- Turns a robot's wheel leg about its vertical steering axis, either way and without end, at up to 45° a second.
- Driven by a pinion of 18 teeth, module 2, 20° pressure angle, 90 mm from the steering axis. The ratio must be 4:1.
- Sits on a 40 mm spindle with a parallel key 8 × 7 × 18, which lies 4 deep in the spindle.
- Clamped between a sensor ring below and a slotted nut above, 20 mm apart. The pinion's teeth cover z = 3 to 23 from the ring's top.
- Torque at the spindle: 56 N m in use, 110 at the motor's peak.
- Greased, under a cover, some damp.
- Needed: 40 a year.

The pinion and the centre distance fix the teeth: 2 × 90 / 2 − 18 = 72, module 2. The gear is turned from C45, hobbed, and its keyway is broached; blackening is enough under a greased cover.

At the peak the teeth carry 110 / 0.072 = 1,530 N. A face of 14 mm takes that with about 130 MPa at the tooth root, and lies wholly within the pinion's length. The hub fills the 20 mm between ring and nut. It is 56 across, which leaves 4.7 mm over the keyway.

Six holes of 28 on a circle of 96 take out 0.4 kg. They leave 7.5 mm of rim under the teeth and 20 mm between neighbours. The teeth are cut 0.06 thin for running play.

The part in FreeCAD (millimetres):

```python
"""Steering gear. z = 0 is its upper face, under the nut; the sensor ring's top is at z = -20."""

import math
import FreeCAD as App
import Part
from FreeCAD import Vector

TAPER = (40, 68, 19, 14.5)  # taper bearing 32008 on the same spindle: bore (also the gear's), outside, width, width of the cup
MODULE = 2
GEAR_TEETH = 72
BACKLASH = 0.12
GEAR_L, GEAR_FACE, GEAR_HUB, GEAR_HOLES = 20, 14, 56, (6, 28, 96)
KEY_8_SHORT = (8, 7, 18, 4)


def sind(angle):
    return math.sin(math.radians(angle))


def cosd(angle):
    return math.cos(math.radians(angle))


def polar(r, angle, z=0):
    return Vector(r * cosd(angle), r * sind(angle), z)


def circle_of(pcd, count, start=0, z=0):
    return [polar(pcd / 2, start + 360 * k / count, z) for k in range(count)]


def keyway_top(key, bore):
    return bore / 2 - key[3] + key[1] + 0.3


def keyway(key, bore):
    """The keyway through a hub along z, on its +x side."""
    return Part.makeBox(keyway_top(key, bore), key[0], 400, Vector(0, -key[0] / 2, -200))


def all_round(edges, count):
    """The face inside the edges of one tooth, repeated about z."""
    wheel = [edge.rotated(Vector(0, 0, 0), Vector(0, 0, 1), 360 * k / count) for k in range(count) for edge in edges]
    return Part.Face(Part.Wire(wheel))


def spur_outline(teeth):
    """Involute teeth of 20 degrees, one of them on +x."""
    pitch_r = MODULE * teeth / 2
    base, root, tip = pitch_r * cosd(20), pitch_r - 1.25 * MODULE, pitch_r + MODULE
    involute = lambda r: math.degrees(math.sqrt((r / base) ** 2 - 1) - math.acos(base / r))
    half = lambda r: math.degrees((math.pi * MODULE - BACKLASH) / 4 / pitch_r) + involute(pitch_r) - involute(max(r, base))
    start = max(base, root)
    radii = [start + (tip - start) * f for f in (0, 0.1, 0.3, 0.6, 1)]
    flanks = []
    for side in (-1, 1):
        curve = Part.BSplineCurve()
        curve.interpolate([polar(r, side * half(r)) for r in radii])
        flank = [curve.toShape()]
        if start > root:
            flank = [Part.makeLine(polar(root, side * half(root)), polar(start, side * half(root)))] + flank
        flanks.append(flank)
    tip_arc = Part.Arc(*[polar(tip, f * half(tip)) for f in (-1, 0, 1)]).toShape()
    root_arc = Part.Arc(polar(root, half(root)), polar(root, 180 / teeth), polar(root, 360 / teeth - half(root))).toShape()
    return all_round(flanks[0] + [tip_arc] + flanks[1][::-1] + [root_arc], teeth)


GEAR_LIGHTENING = circle_of(GEAR_HOLES[2], GEAR_HOLES[0], 30, -GEAR_L - 1)

gear = spur_outline(GEAR_TEETH).extrude(Vector(0, 0, -GEAR_FACE))
gear = gear.fuse(Part.makeCylinder(GEAR_HUB / 2, GEAR_L, Vector(0, 0, -GEAR_L))).removeSplitter()
gear = gear.cut(Part.makeCylinder(TAPER[0] / 2, GEAR_L + 2, Vector(0, 0, -GEAR_L - 1)))
gear = gear.cut(keyway(KEY_8_SHORT, TAPER[0]))
for p in GEAR_LIGHTENING:
    gear = gear.cut(Part.makeCylinder(GEAR_HOLES[1] / 2, GEAR_L + 2, p))

result = gear.removeSplitter()
Part.show(result)
```
